Chassis of a 230 mm floor robot that blows mist from a tank. Coordinates: x forward, y left, z up from the floor under its middle, mm.
- Dome: inner radius 112, seam z14.5; 5.4 bosses at radius 104, ±35.5° (z15.5), ±82°, ±157° (z21).
- Drive: radius 24.9 about (−14,0); case on z31.6, spigot radius 25.5, screws (5,−27), (−33,−27), (2,45.5), (−30,45.5).
- Motor: 6.1 boss at (−14,37.5), shoulder z9.6.
- Support wheels 16×6, pins 2×12, at (62,±65,8); covers z17, screws ±10.4 across.
- Tank: ears z20.6, screws (73,±54.5), (−49,47.7), (−49,−48); pins 3.6 at (30,0), (0,−75).
- Main board z26.4: (−47,±24), (−96.5,±9).
- Light boards z26.4: (99,±8) turned ±60°.
- Charging board z11.4: (103,±8.3) turned −128.5°; plug 10.6×8.5 at z10.1.
- Cell 34×51.5×6 at (−72,0).
- Wick plug (94.2,0): lugs along y to radius 21.5, 3 wide, z6.3–8, locked by 25°.
- 90 N through the drive case; spills must drain; 50,000 yearly.

So many neighbours need fixed places on one datum that I make the chassis in one piece. At 50,000 a year that is an ABS injection moulding.

The floor is 3 mm thick, with its underside at z 5. Its rim ends in a 1.1 mm lip that locates the dome. Round the drive a 1.7 mm wall climbs from the floor to the gear case's seat at z 31.6, so a spill can't run into its opening; eight 3 mm holes let it out. The two case posts at y −27 stand nearer to the load and take more of the 90 N, so ribs tie them to this wall.

The tallest posts are bored from below, up to 1.5 mm under the screw's hole, because solid ones would sink. The dome's screws go up through six hollow towers. The boxes for the support wheels are open at the top, so that wheel and pin drop in. The notch for the charging plug is open downward, which makes room for the largest grip.

The part in FreeCAD (millimetres):

```python
"""Base."""

import FreeCAD as App
import Part
from FreeCAD import Vector
import math

RADIUS = 115
SEAM = 14.5  # where the white dome meets the black base
BASE_TOP_R, BASE_FOOT_R, BASE_ROUND = 114.2, 112.6, 2.5
CLEARANCE = 5  # floor to underside
WALL, RIB = 3, 1.5
DECK = CLEARANCE + WALL
LIP_R, LIP_T, LIP_H = RADIUS - WALL - 0.25, 1.4, 1.8  # locates the dome
DRAFT = 0.6
DISC_X = 94.2
HOLDER_FLOOR = 6.3
LUG_R = 21.5
LUG_W = 3
HOLDER_TURN = -25
HATCH_R, HATCH_FRONT = 19, 107  # finger room in the base
TANK_RIM = 20.6
TANK_PINS = ((30, 0), (0, -75))
TANK_PIN_D = 3.6
TANK_SCREWS = {(73, 54.5): -90, (73, -54.5): 90, (-49, 47.7): 90, (-49, -48): 0}  # place: the way from its ear to the tank
STRIP_ANGLES = (-60, 60, 180)
BOARD_Z = 26.4
MAIN_SCREWS = ((-47, 24), (-47, -24), (-96.5, 9), (-96.5, -9))
LIGHT_ANGLES = STRIP_ANGLES[:2]  # the rear strip is lit from the main board
LIGHT_SCREWS = ((99, 8), (99, -8))
SOCKET_ANGLE = -128.5
SOCKET_Z = 11.4
SOCKET_SCREWS = ((103, 8.3), (103, -8.3))
USB_X = 108.2
USB_W = 7.5
USB_H = 2.6
USB_MOUTH = 3.4
USB_PLUG_ROOM = 12.8  # open downward: the largest grip of a USB micro-B plug, 10.6 x 8.5, passes under the dome's rim
CELL_AT = (-72, 0)
CELL_L = 51.5
CELL_W = 34
PILOT, PILOT_DEPTH, CLEAR_D, BOSS_D = 2.1, 7.5, 2.9, 5.8
TOWER_R, TOWER_D, TOWER_BORE, TOWER_ROOF = 104, 9.2, 6, 1.8
TOWERS = {35.5: 15.5, 82: 21, 157: 21}  # angle to each side: height at which dome and base meet
DRAINS = ((-100, 0), (-88, 52), (-88, -52), (-47, 0), (-58, -37), (2, 35), (73, 75), (73, -75))  # all clear of the tank
BASE_RIB_X, BASE_RIB_Y, BASE_RIB_L, BASE_RIB_H, DECK_CLIP = -67, 44, 26, 6, (-43, 37)
DRIVE_X = -14
SHAFT_D = 2
MODULE = 0.5
SMALL_TEETH = 12
LARGE_TEETH = 38
CENTRES = MODULE * (SMALL_TEETH + LARGE_TEETH) / 2
MOTOR_Y, MOTOR_Z = 3 * CENTRES, 34.6
MOTOR_FLATS = 15.1
MOTOR_L = 25
MOTOR_BOSS_D = 6.1
PIT_R = 25.9
CASE_Z = 31.6
CASE_SCREWS = ((19, -27), (-19, -27), (16, 45.5), (-16, 45.5))
SUPPORT_X, SUPPORT_Y, SUPPORT_D, SUPPORT_W, SUPPORT_PIN_L = 62, 65, 16, 6, 12
SUPPORT_BOX_TOP = 17
SUPPORT_SCREW_Y = 10.4
ORIGIN, UP = Vector(0, 0, 0), Vector(0, 0, 1)


def turned(place, angle):
    point = App.Rotation(UP, angle).multVec(Vector(*place, 0))
    return point.x, point.y


def outline(runs):
    """A closed wire: lines join its runs, and a run of three points is an arc."""
    edges = []
    for run, following in zip(runs, runs[1:] + runs[:1]):
        if len(run) == 3:
            edges.append(Part.Arc(*run).toShape())
        edges.append(Part.LineSegment(run[-1], following[0]).toShape())
    return Part.Wire(edges)


def rounded(before, corner, after, radius):
    """The arc that rounds a corner, as three points."""
    a, b = (before - corner).normalize(), (after - corner).normalize()
    half = a.getAngle(b) / 2
    reach = radius / math.tan(half)
    middle = (a + b).normalize() * (radius / math.sin(half) - radius)
    return [corner + a * reach, corner + middle, corner + b * reach]


def post(place, z0, z1, d, draft=DRAFT):
    """A drafted round boss or hole: d across at z0, narrowing toward z1."""
    high = abs(z1 - z0)
    return Part.makeCone(d / 2, d / 2 - high * math.tan(math.radians(draft)), high, Vector(*place, z0), Vector(0, 0, z1 - z0))


def block(place, z0, z1, length, width, draft=DRAFT):
    """A drafted rectangular boss or hole: full size at z0, narrowing toward z1."""
    x, y = place
    inset = abs(z1 - z0) * math.tan(math.radians(draft))
    wires = []
    for z, a, b in ((z0, length / 2, width / 2), (z1, length / 2 - inset, width / 2 - inset)):
        wires.append(Part.makePolygon([Vector(x - a, y - b, z), Vector(x + a, y - b, z), Vector(x + a, y + b, z),
                                       Vector(x - a, y + b, z), Vector(x - a, y - b, z)]))
    return Part.makeLoft(wires, True, True)


def drafted(profile, place, height):
    """A drafted boss on the deck, whose inner corners grow rounder toward its top."""
    wires = []
    for z, inset in ((DECK, 0.002), (DECK + height, height * math.tan(math.radians(DRAFT)))):
        wires.append(outline([[Vector(*place, z) + Vector(x, y, 0) for x, y in run] for run in profile(inset)]))
    return Part.makeLoft(wires, True, True)


def pin_hole(place, mouth, end, d=PILOT, lead=0.3):
    """A straight hole with a lead-in at its mouth."""
    start, way = Vector(*place, mouth), Vector(0, 0, end - mouth)
    return Part.makeCylinder(d / 2, abs(end - mouth), start, way).fuse(Part.makeCone(d / 2 + lead, d / 2, lead, start, way))


def deep_pilot(place, mouth, end):
    """A screw's pilot hole that also cores out a tall boss, and so has draft."""
    start, way, deep = Vector(*place, mouth), Vector(0, 0, end - mouth), abs(end - mouth)
    r = PILOT / 2 + 0.03
    shaft = Part.makeCone(r, r - deep * math.tan(math.radians(DRAFT)), deep, start, way)
    return shaft.fuse(Part.makeCone(r + 0.3, r - 0.1, 0.4, start, way))


def tall_post(place, top):
    """A screw post on the deck, cored from below, and its holes."""
    boss = post(place, DECK, top, BOSS_D + 0.8)
    return boss, [pin_hole(place, top, top - PILOT_DEPTH), post(place, CLEARANCE, top - PILOT_DEPTH - RIB, 3.4)]


def lead_forks(places, z, gap):
    """Each grips a pair of wires that runs along x."""
    return [Part.makeBox(4, 1.2, 2.8, Vector(x - 2, y + side * (gap + 1.2) / 2 - 0.6, z)) for x, y in places for side in (1, -1)]


def light_screw_places():
    return [turned(place, angle) for angle in LIGHT_ANGLES for place in LIGHT_SCREWS]


def tower_places():
    return [(turned((TOWER_R, 0), side * angle), z) for angle, z in TOWERS.items() for side in (1, -1)]


def on_drive(place):
    return DRIVE_X + place[0], place[1]


def support_profile(inset):
    """A rectangle for the wheel, across a slot for the two screws."""
    a, b = (SUPPORT_D + 5.2) / 2, (SUPPORT_W + 4.6) / 2
    r, k = BOSS_D / 2, inset * math.sqrt(0.5)
    half = [
        [(a - inset, b - inset)],
        [(r, b - inset), (r - k, b - k), (r - inset, b)],
        [(r - inset, SUPPORT_SCREW_Y), (0, SUPPORT_SCREW_Y + r - inset), (inset - r, SUPPORT_SCREW_Y)],
        [(inset - r, b), (k - r, b - k), (-r, b - inset)],
        [(inset - a, b - inset)],
    ]
    return half + [[(-x, -y) for x, y in run] for run in half]


def cell_profile(inset):
    """A wall around the cell, with a gap for its lead."""
    w, h, gap = (CELL_W + 2) / 2, (CELL_L + 3) / 2, 6 + inset
    outer_w, outer_h = w + RIB - inset, h + RIB - inset
    k = inset * math.sqrt(0.5)
    return [
        [(-gap, outer_h)],
        [(-outer_w, outer_h)],
        [(-outer_w, -outer_h)],
        [(outer_w, -outer_h)],
        [(outer_w, outer_h)],
        [(gap, outer_h)],
        [(gap, h + inset)],
        [(w, h + inset), (w + k, h + k), (w + inset, h)],
        [(w + inset, -h), (w + k, -h - k), (w, -h - inset)],
        [(-w, -h - inset), (-w - k, -h - k), (-w - inset, -h)],
        [(-w - inset, h), (-w - k, h + k), (-w, h + inset)],
        [(-gap, h + inset)],
    ]


def wick_hatch():
    """The holder's lugs enter by two slots and turn onto ledges, up to the end of their pockets."""
    reach, half = LUG_R + 0.5, LUG_W / 2
    hatch = Part.makeCylinder(HATCH_R, WALL, Vector(0, 0, CLEARANCE))
    hatch = hatch.cut(Part.makeBox(HATCH_R, 2 * HATCH_R, WALL, Vector(HATCH_FRONT - DISC_X, -HATCH_R, CLEARANCE)))
    slot = Part.makeBox(LUG_W + 0.8, 2 * reach, WALL, Vector(-half - 0.4, -reach, CLEARANCE)).rotated(ORIGIN, UP, HOLDER_TURN)
    places = [(-half, 10), turned((half + 0.4, 10), HOLDER_TURN), turned((half + 0.4, reach), HOLDER_TURN),
              turned((0, reach + 0.5), HOLDER_TURN / 2), (-half, reach)]
    corners = [Vector(*place, HOLDER_FLOOR - 0.1) for place in places]
    pocket = Part.Face(Part.makePolygon(corners + corners[:1])).extrude(Vector(0, 0, DECK - HOLDER_FLOOR + 0.1))
    hatch = hatch.fuse([slot, pocket, pocket.rotated(ORIGIN, UP, 180)]).removeSplitter()
    return hatch.translated(Vector(DISC_X, 0, 0))


def socket_notch():
    mouth = USB_X + USB_MOUTH
    steps = []
    for x0, x1, width, sill in ((mouth - 0.1, RADIUS + 3, USB_PLUG_ROOM, CLEARANCE), (USB_X, RADIUS, USB_W + 0.8, SOCKET_Z - USB_H - 0.2), (USB_X, RADIUS, USB_PLUG_ROOM + 0.4, SOCKET_Z)):
        steps.append(block(((x0 + x1) / 2, 0), SEAM + 3, sill, x1 - x0, width + 0.3, 1))
    return steps[0].fuse(steps[1:]).removeSplitter().rotated(ORIGIN, UP, SOCKET_ANGLE)


lean = (BASE_TOP_R - BASE_FOOT_R) / (SEAM - CLEARANCE)
motor, pit_out = on_drive((0, MOTOR_Y)), PIT_R + RIB + 0.2
lip_in = LIP_R - LIP_T
inner = lip_in - lean * (SEAM + LIP_H - DECK) / 2
points = [Vector(x, 0, z) for x, z in (
    (0, CLEARANCE), (BASE_FOOT_R, CLEARANCE), (BASE_TOP_R, SEAM), (LIP_R, SEAM), (LIP_R - 0.05, SEAM + LIP_H - 0.4), (LIP_R - 0.4, SEAM + LIP_H),
    (lip_in + 0.3, SEAM + LIP_H), (inner + 0.8, DECK), (0, DECK))]
runs = [[point] for point in points]
runs[7] = rounded(points[6], points[7], points[8], 1)
runs[1] = rounded(points[0], points[1], points[2], BASE_ROUND)
bowl = Part.Face(outline(runs)).rotated(ORIGIN, UP, 120).revolve(ORIGIN, UP, 360)
solids, holes = [], []

# Pit for the carrier, cradle for the motor, and posts for the gear case
solids.append(post((DRIVE_X, 0), DECK, CASE_Z, 2 * pit_out))
holes.append(post((DRIVE_X, 0), CLEARANCE, CASE_Z, 2 * PIT_R))
solids.append(Part.makeCylinder(MOTOR_BOSS_D / 2 + 1.6, MOTOR_Z - MOTOR_L - DECK, Vector(*motor, DECK)))
holes.append(pin_hole(motor, MOTOR_Z - MOTOR_L, DECK, MOTOR_BOSS_D + 0.2))
solids.append(block((DRIVE_X, MOTOR_Y + MOTOR_FLATS / 2 + 0.95), DECK, DECK + 11, 5, 1.8))
solids += lead_forks([DECK_CLIP], DECK, 1.9)
for x, y in CASE_SCREWS[:2]:  # ribs tie the nearer posts to the pit
    rib = block((pit_out + 1, 0), DECK, CASE_Z, 3.6, RIB + 0.3)
    solids.append(rib.rotated(ORIGIN, UP, math.degrees(math.atan2(y, x))).translated(Vector(DRIVE_X, 0, 0)))
for place in map(on_drive, CASE_SCREWS):
    boss, bores = tall_post(place, CASE_Z)
    solids.append(boss)
    holes += bores

# Posts for the main board and the light boards
for place in (*MAIN_SCREWS, *light_screw_places()):
    boss, bores = tall_post(place, BOARD_Z)
    solids.append(boss)
    holes += bores

# Towers for the dome's screws, which go in from below
for place, top in tower_places():
    solids.append(post(place, DECK, top + 1.2, TOWER_D))
    holes.append(pin_hole(place, top + 1.2, top, BOSS_D - 0.1, 0.4))
    holes.append(post(place, CLEARANCE, top - TOWER_ROOF, TOWER_BORE))
    holes.append(pin_hole(place, top - TOWER_ROOF, top, CLEAR_D, 0.2))

# Boxes for the support wheels
for y in (SUPPORT_Y, -SUPPORT_Y):
    solids.append(drafted(support_profile, (SUPPORT_X, y), SUPPORT_BOX_TOP - DECK))
    wheel_slot = block((SUPPORT_X, y), SUPPORT_BOX_TOP, CLEARANCE - 0.1, SUPPORT_D + 2, SUPPORT_W + 1.4)
    pin_slot = block((SUPPORT_X, y), SUPPORT_BOX_TOP, (SUPPORT_D - SHAFT_D) / 2 - 0.2, SHAFT_D + 0.25, SUPPORT_PIN_L + 0.5)
    holes += [wheel_slot, pin_slot]
    for side in (1, -1):
        holes.append(deep_pilot((SUPPORT_X, y + side * SUPPORT_SCREW_Y), SUPPORT_BOX_TOP, DECK))

# Posts and locating holes for the tank, hatch for the wick holder, and drains
for place in TANK_SCREWS:
    solids.append(post(place, DECK, TANK_RIM, BOSS_D))
    holes.append(deep_pilot(place, TANK_RIM, DECK))
for place in TANK_PINS:
    holes.append(pin_hole(place, DECK, CLEARANCE, TANK_PIN_D + 0.4, 0.5))
holes.append(wick_hatch())
for place in DRAINS:
    holes.append(pin_hole(place, DECK, CLEARANCE, 3))

# Pocket for the cell, open toward its lead, and two ribs
solids.append(drafted(cell_profile, CELL_AT, BASE_RIB_H))
for y in (BASE_RIB_Y, -BASE_RIB_Y):
    solids.append(block((BASE_RIB_X, y), DECK, DECK + BASE_RIB_H, BASE_RIB_L, RIB))

# Charging socket: posts for its board, and a stepped notch in the rim
for place in SOCKET_SCREWS:
    solids.append(post(turned(place, SOCKET_ANGLE), DECK, SOCKET_Z, BOSS_D))
    holes.append(pin_hole(turned(place, SOCKET_ANGLE), SOCKET_Z, CLEARANCE))
holes.append(socket_notch())

base = bowl.fuse(solids).removeSplitter()
result = base.cut(holes).removeSplitter()
Part.show(result)
```
